A servo motor sticks out of the back of our welding positioner's column, and people walk past it. It needs a cover that lets its heat out, some hundreds of watts at full load, and keeps hands, spatter and falling dust off.

The motor comes through a window 376 wide and 596 high. From the window's centre, at the column's back, the motor's axis lies 103 lower. Its 180 square body reaches 133 out, and an encoder cap of 110 diameter reaches 173.

The cover's open side meets a flat rim that lies on the column. The rim is 2 thick and 444 × 668, with an opening of 382 × 612. Nothing may stand more than 230 behind the column. There is no load beyond knocks. The yearly number is 100.

At 100 a year a pressing tool isn't worth making, so this is a box folded from one laser-cut blank of 1.5 DC01, with its corners welded. Corner reliefs let the bends run out.

Outside it measures 390 × 620, so its walls land on the rim just outside the opening. It is 198 deep. With the rim that puts its back 200 from the column, and leaves about 25 behind the encoder. The lower rear edge is bevelled, 75 high by 100 deep, and still clears the motor.

The air goes through the two side walls, with 17 slots in each, 105 × 5. Together they open about 34 × 520 = 17,700 mm². Slots in the sides, with none in the top, keep falling dust and spatter out, and 5 is too narrow for a finger. They are spread over nearly 490 of the height, so cool air enters low and warm air leaves high.

CAD program (FreeCAD, mm):

```python
"""Rear cover.

Its back lies on z = 0 and its open side faces +z; the column's back is at z = 200.
x = y = 0 is the window's centre, and y points up.
"""

import math

import FreeCAD as App
import Part
from FreeCAD import Vector

REAR_COVER = (390, 620, 198)
REAR_BEVEL = (75, 100)
REAR_SLOTS = dict(count=17, pitch=30.3, middle=30, length=105, width=5, depth=90)
COVER_T = 1.5


def rounded(points, r):
    """The edges of a polyline through the points, its corners rounded with the radius r."""
    edges = []
    start = points[0]
    for a, p, b in zip(points, points[1:], points[2:]):
        u = (a - p).normalize()
        v = (b - p).normalize()
        half = u.getAngle(v) / 2
        reach = r / math.tan(half)
        middle = p + (u + v).normalize() * (r / math.sin(half) - r)
        edges.append(Part.LineSegment(start, p + u * reach).toShape())
        edges.append(Part.Arc(p + u * reach, middle, p + v * reach).toShape())
        start = p + v * reach
    edges.append(Part.LineSegment(start, points[-1]).toShape())
    return edges


def bent(outer, t, r):
    """The section of a sheet whose outside runs through the points, turning left at each with the inner radius r."""
    normal = (outer[1] - outer[0]).cross(outer[2] - outer[1]).normalize()
    sides = [normal.cross(b - a).normalize() for a, b in zip(outer, outer[1:])]
    corners = [p + (a + b) * (t / (1 + a.dot(b))) for p, a, b in zip(outer[1:], sides, sides[1:])]
    inner = [outer[0] + sides[0] * t, *corners, outer[-1] + sides[-1] * t]
    edges = rounded(outer, r + t)
    edges.append(Part.LineSegment(outer[-1], inner[-1]).toShape())
    edges += rounded(inner[::-1], r)
    edges.append(Part.LineSegment(inner[0], outer[0]).toShape())
    return Part.Face(Part.Wire(edges))


def channel(width, legs, t, r, y):
    points = [(-width / 2, legs), (-width / 2, 0), (width / 2, 0), (width / 2, legs)]
    return bent([Vector(x, y, z) for x, z in points], t, r)


def plate(points, x, t):
    """A plate with the (y, z) outline, from x to x + t."""
    outline = [Vector(x, y, z) for y, z in points]
    return Part.Face(Part.makePolygon(outline + outline[:1])).extrude(Vector(t, 0, 0))


def slot(y, z, length, width, x, depth):
    """An upright slot centred on (y, z), from x to x + depth."""
    r = width / 2
    s = length / 2 - r
    edges = [
        Part.LineSegment(Vector(x, y + r, z - s), Vector(x, y + r, z + s)).toShape(),
        Part.Arc(Vector(x, y + r, z + s), Vector(x, y, z + s + r), Vector(x, y - r, z + s)).toShape(),
        Part.LineSegment(Vector(x, y - r, z + s), Vector(x, y - r, z - s)).toShape(),
        Part.Arc(Vector(x, y - r, z - s), Vector(x, y, z - s - r), Vector(x, y + r, z - s)).toShape(),
    ]
    return Part.Face(Part.Wire(edges)).extrude(Vector(depth, 0, 0))


slots = REAR_SLOTS
bevel = REAR_BEVEL

w, h, depth = REAR_COVER
bend, wing = 2 * COVER_T, COVER_T + 0.2
low = [(-h / 2, bevel[1]), (bevel[0] - h / 2, 0)]
slope = math.atan2(bevel[1], bevel[0])
heel = low[-1][0] + bend * math.tan(slope / 2)  # where the flat of the back ends

section = [(-h / 2, depth), *low, (h / 2, 0), (h / 2, depth)]
box = bent([Vector(wing - w / 2, y, z) for y, z in section], COVER_T, COVER_T)
box = box.extrude(Vector(w - 2 * wing, 0, 0))

# corner reliefs
relief = [
    (heel, bend),
    (heel - bend * math.tan(slope / 2) * (1 + math.cos(slope)), bend * (1 - math.cos(slope))),
    low[-1],
    (h / 2, 0),
    (h / 2, bend),
]
box = box.cut([plate(relief, x, bend) for x in (-w / 2, w / 2 - bend)])

back = channel(w, 2 * bend, COVER_T, COVER_T, heel).extrude(Vector(0, h / 2 - bend - heel, 0))

# the side wings stand clear of the bent sheet and start above the bend
side = [
    (wing - h / 2, depth),
    (wing - h / 2, bevel[1] + wing * math.tan((math.pi / 2 - slope) / 2)),
    (low[-1][0] + (wing - bend * math.cos(slope)) / math.sin(slope), bend),
    (h / 2 - wing, bend),
    (h / 2 - wing, depth),
]
wings = [plate(side, x, COVER_T) for x in (-w / 2, w / 2 - COVER_T)]
box = box.multiFuse([back, *wings]).removeSplitter()

first = slots["middle"] - slots["pitch"] * (slots["count"] - 1) / 2
box = box.cut([
    slot(first + i * slots["pitch"], depth - slots["depth"], slots["length"], slots["width"], -w, 2 * w)
    for i in range(slots["count"])
])

result = box
Part.show(result)
```
